- Turns with a motor's shaft and is clamped between two steel faces to hold it: at least 100 N m from 2,890 N of spring force, 2,780 N when worn.
- Datum: the fixed steel face and the axis; z toward the moving face, which closes at z = 6.
- Fixed plate: 127 mm hole, 5.7 mm thick. Moving plate: 87 mm hole.
- Six 9 mm posts on a 168 mm circle stand around it.
- Steel hub on the shaft: 20 teeth, module 5, pressure angle 20 degrees, 110 mm over the tips. It comes through the fixed plate and ends at z = 4.4. The disc slides on it and is pushed over it blind.
- An 85 mm bearing must pass through.
- Released, the disc has 0.2 mm of play in all.
- 2,000 a year, near 100 °C.

The friction ring should sit as far out as the posts allow. It runs from 141 to 157 mm diameter, 1 mm clear of them. At 74.5 mm mean radius and a friction of 0.28, two faces hold 2 x 0.28 x 2,780 x 0.0745 = 116 N m when worn. The pressure is only 0.77 MPa.

Inside the ring both faces are 0.7 mm lower. Otherwise the moving plate would also press near its 87 mm hole, where the same force gives less torque.

The disc is phenolic friction compound, hot-pressed in one piece with its teeth; both rings are then faced, because their thickness sets the play. Moulded teeth are weaker than steel, so a 4 mm boss reaches into the fixed plate's hole and lengthens them to 9.3 mm. The mouth on that side is flared to find the hub. The opening inside the teeth is about 91 mm, and the bearing passes.

CAD program (CadQuery, mm):

```python
"""Friction disc."""

import math
import cadquery as cq

DRAFT = 1  # degrees, outside faces of the pressed disc
DISC_T = 6
DISC_D, LINING_BORE, LINING_RAISED, DISC_BOSS_D, DISC_BOSS_L = 157, 141, 0.7, 124, 4
SPLINE_PLAY = 0.15
SPLINE_LEAD = 1.3
SPLINE_MODULE, SPLINE_TEETH, PRESSURE_ANGLE = 5, 20, 20  # the rear bearing passes through the disc


def polar(r, angle):
    return (r * math.cos(math.radians(angle)), r * math.sin(math.radians(angle)))


def spline_outline(play, flare=0.0):
    """The room that the involute teeth of the hub need in the disc, one on +X; with flare, its mouth."""
    pitch, angle = SPLINE_MODULE * SPLINE_TEETH / 2, math.radians(PRESSURE_ANGLE)
    base = pitch * math.cos(angle)
    tip = pitch + SPLINE_MODULE + 4 * play + flare
    root = pitch - 1.25 * SPLINE_MODULE + 0.35 * SPLINE_MODULE + flare

    def half(r):
        roll = math.acos(min(base / r, 1))
        return math.degrees(math.pi / 2 / SPLINE_TEETH + math.tan(angle) - angle - math.tan(roll) + roll + (play + flare) / r)

    flank, step, foot = pitch + 0.2 * SPLINE_MODULE, 360 / SPLINE_TEETH, half(base) * base / root
    outline = cq.Workplane("XY").moveTo(*polar(root, -foot))
    for middle in (step * k for k in range(SPLINE_TEETH)):
        outline = (
            outline.lineTo(*polar(base, middle - half(base)))
            .threePointArc(polar(flank, middle - half(flank)), polar(tip, middle - half(tip)))
            .threePointArc(polar(tip, middle), polar(tip, middle + half(tip)))
            .threePointArc(polar(flank, middle + half(flank)), polar(base, middle + half(base)))
            .lineTo(*polar(root, middle + foot))
            .threePointArc(polar(root, middle + step / 2), polar(root, middle + step - foot))
        )
    return outline.close().val()


def disc_front():
    """The contour of the disc's front, from the axis over the spline's boss to the rim."""
    slope = math.tan(math.radians(DRAFT))
    return [(0, -DISC_BOSS_L), (DISC_BOSS_D / 2 - 2 * DISC_BOSS_L * slope, -DISC_BOSS_L), (DISC_BOSS_D / 2, LINING_RAISED), (LINING_BORE / 2 - 1, LINING_RAISED),
            (LINING_BORE / 2, 0), (DISC_D / 2, 0)]


def disc_blank():
    rim = DISC_D / 2 - DISC_T * math.tan(math.radians(DRAFT))
    profile = [*disc_front(), (rim, DISC_T), (LINING_BORE / 2, DISC_T), (LINING_BORE / 2 - 1, DISC_T - LINING_RAISED), (0, DISC_T - LINING_RAISED)]
    return cq.Workplane("XZ").polyline(profile).close().revolve(360, (0, 0, 0), (0, 1, 0))


def disc_spline():
    wide, narrow = SPLINE_PLAY + 0.13, spline_outline(SPLINE_PLAY).scale(0.997)
    sections = [
        spline_outline(wide, SPLINE_LEAD).translate(cq.Vector(0, 0, -DISC_BOSS_L)),
        spline_outline(wide).translate(cq.Vector(0, 0, 1.5 * SPLINE_LEAD - DISC_BOSS_L)),
        narrow.translate(cq.Vector(0, 0, DISC_T)),
    ]
    return cq.Workplane(obj=cq.Solid.makeLoft(sections, True))


result = disc_blank().cut(disc_spline())
```
